Three small diodes feed an alternator's regulator, 4 A in all, through this conductor. It lies in a resin board, Z = -3 to 0 with its top edge at Y = 10.5, between Z = -2.1 and -0.9. The diodes' 1.35 mm wires lie on the plane Z = -0.9 along X = 14, 0 and -14 up to Y = 14.3, and are soldered above the board's edge; openings for the diodes reach up to Y = 4.2. The regulator's wire is soldered in front of the board at X = -39.5, Y about -10. On the way stands an earthed sleeve at X = -38, Y = 0, in a recess that reaches 5.4 mm from its axis. A phase conductor, with a corner cut from (-28, -4.8) to (-31, -7.8), needs 0.8 mm of resin. One goes into each of 200,000 units a year.

Four amperes need little copper, so route and terminals decide the shape. Tinned ETP sheet, 1.2 mm thick, is stamped in one piece.

The track is 1.8 wide, which makes 2.2 mm² and under 2 A/mm². It runs above the diode openings at Y = 5.4 to 7.2. Three posts, 2 mm wide, rise to Y = 14.3, so 3.8 mm stands clear of the board for soldering, and each diode wire lies flat on the back of its post.

At the left the track turns down between sleeve and phase conductor, 6.5 to 8.3 mm from the sleeve's axis. Its corners are cut at 45°: this leaves 1.6 mm to the phase conductor and about 1 mm of resin to the recess.

It ends in a tab, 2.2 wide, bent out at 1.0 inside radius to stand 2 mm in front of the board. A 5 mm wide stub at X = -22 also reaches the board's top edge.

The model, in CadQuery:

```python
"""Field strip."""

import math
import cadquery as cq

AXIS = 38                                   # the sleeve's axis stands at X = -AXIS
STATION = 14
WINDOWS = [STATION, 0, -STATION]
BOARD_T = 3
STRIP_T, BEND_R, STRIP_R, RELIEF = 1.2, 1, 0.4, 0.5
STRIP_FRONT = -(BOARD_T + STRIP_T) / 2
TAB_R = 0.7
TAB_W = 2.2
FIELD_TAB, FIELD_TIP = -39.5, -5
POST_W, POST_TOP = 2, 14.3
STUB_X = -22
STUB_W = 5
STUB_TOP = 10.7
FIELD_RUN = (5.4, 7.2)
FIELD_LANE = (6.5, 8.3)
MITRE = 3
FIELD_FOOT = -FIELD_LANE[1] - RELIEF


def tooth(x, width, foot, top):
    """Four corners of a tooth on a track's upper edge, from right to left."""
    return [(x + width / 2, foot), (x + width / 2, top), (x - width / 2, top), (x - width / 2, foot)]


def field_layout():
    """The D+ strip: along the top past three solder posts and a bare stub, then round the sleeve to the regulator's tab."""
    (low, high), (near, far) = FIELD_RUN, FIELD_LANE
    left, right, outer_mitre = FIELD_TAB - TAB_W / 2, FIELD_TAB + TAB_W / 2, MITRE + 1
    points = [p for x in WINDOWS for p in tooth(x, POST_W, high, POST_TOP)][1:] + tooth(STUB_X, STUB_W, high, STUB_TOP)
    points += [(near - AXIS + outer_mitre, high), (near - AXIS, high - outer_mitre), (near - AXIS, MITRE - near), (near - AXIS - MITRE, -near),
               (left, -near), (left, FIELD_FOOT), (right, FIELD_FOOT), (right, -far),
               (far - AXIS - outer_mitre, -far), (far - AXIS, outer_mitre - far), (far - AXIS, low - MITRE), (far - AXIS + MITRE, low),
               (STATION + POST_W / 2, low)]
    return points


def bent_tab(x, root, width, tip):
    """A tab that leaves the strip toward -Y and turns out through the board's face."""
    bend_z = STRIP_FRONT - BEND_R
    outer_r = BEND_R + STRIP_T
    s = math.sqrt(0.5)
    return (
        cq.Workplane("YZ", origin=(x, root, 0))
        .moveTo(0, STRIP_FRONT)
        .threePointArc((-BEND_R * s, bend_z + BEND_R * s), (-BEND_R, bend_z))
        .lineTo(-BEND_R, tip)
        .lineTo(-outer_r, tip)
        .lineTo(-outer_r, bend_z)
        .threePointArc((-outer_r * s, bend_z + outer_r * s), (0, bend_z + outer_r))
        .close()
        .extrude(width / 2, both=True)
        .edges("|Y").edges("<Z").fillet(TAB_R)
    )


def make_field_strip():
    flat = (
        cq.Workplane("XY", origin=(0, 0, STRIP_FRONT))
        .polyline(field_layout()).close()
        .extrude(STRIP_T)
        .edges("|Z").filter(lambda e: e.Center().y > FIELD_FOOT + 0.01)
        .fillet(STRIP_R)
    )
    return flat.union(bent_tab(FIELD_TAB, FIELD_FOOT, TAB_W, FIELD_TIP))


result = make_field_strip()
```
